A small scissor lift raises the fruit box in a picking robot. Please design its arm; each lift has four, so 20 a year.

Each arm has three pivots in line, 220 mm apart. Every pivot is a 20 mm axle in a bronze bush, 22 mm outside and 6 mm long under its flange, pressed into the arm. Arms work in pairs, joined by a 20 mm steel tube that is welded square to both, 110 mm from the middle pivot. The next arm runs 2 mm away, and the bush flanges use most of that gap. At the end pivots, the tray floor lies 22 mm from the axle's centre.

The arm swings between 14 and 45 degrees. In the worst case the box jams near the top and the ram stalls at 5 kN, which pushes the box up with 4.96 kN. With that push centred on the box, it acts 225 mm from the upper tray's fixed pivots, while the tray's rollers are 312 mm from them, so the two roller ends take 72% of it. Each of these arm ends then carries 1.79 kN vertically, 156 mm to the side of the middle pivot, and 2.26 kN presses along the same arm. It is damp and dusty in there.

The stalled ram sets the section. At the middle pivot the bending moment is 1,790 N x 156 mm = 279,000 N·mm, and that is also where the bush hole weakens the arm.

A bar 36 mm deep and 6 mm thick keeps 6 x (36³ − 22³)/(6 x 36) = 1,000 mm³ there, so bending gives 279 MPa. The push along the arm adds 2,260/(6 x 14) = 27 MPa, which makes 306 MPa. S235 yields at 235, so in mild steel the arm would miss this load by 71 MPa and a stall could bend it for good. The plate is therefore S355, which yields at 355 and leaves 49 MPa. Going deeper is limited by the tray floor: the 18 mm end radius leaves 4 mm. Thickness matches the bush, so the bush is supported over its whole length.

The outline is a plain round-ended bar, 476 mm long, laser-cut from plate. The three 22 mm holes are reamed afterwards, since a laser-cut hole is too rough for a press fit. S355 also welds to the mild steel tie tube. Arm and tie are zinc plated together.

The model, in CadQuery:

```python
"""Scissor arm."""

import cadquery as cq

SCISSOR_L = 440
SCISSOR = (36, 6)  # S355 plate: a stalled ram would bend S235
LIFT_AXLE_D = 20

width, t = SCISSOR
result = (
    cq.Workplane("XY")
    .slot2D(SCISSOR_L + width, width)
    .extrude(t)
    .pushPoints([(k * SCISSOR_L / 2, 0) for k in (-1, 0, 1)])
    .circle((LIFT_AXLE_D + 2) / 2)
    .cutThruAll()
)
```
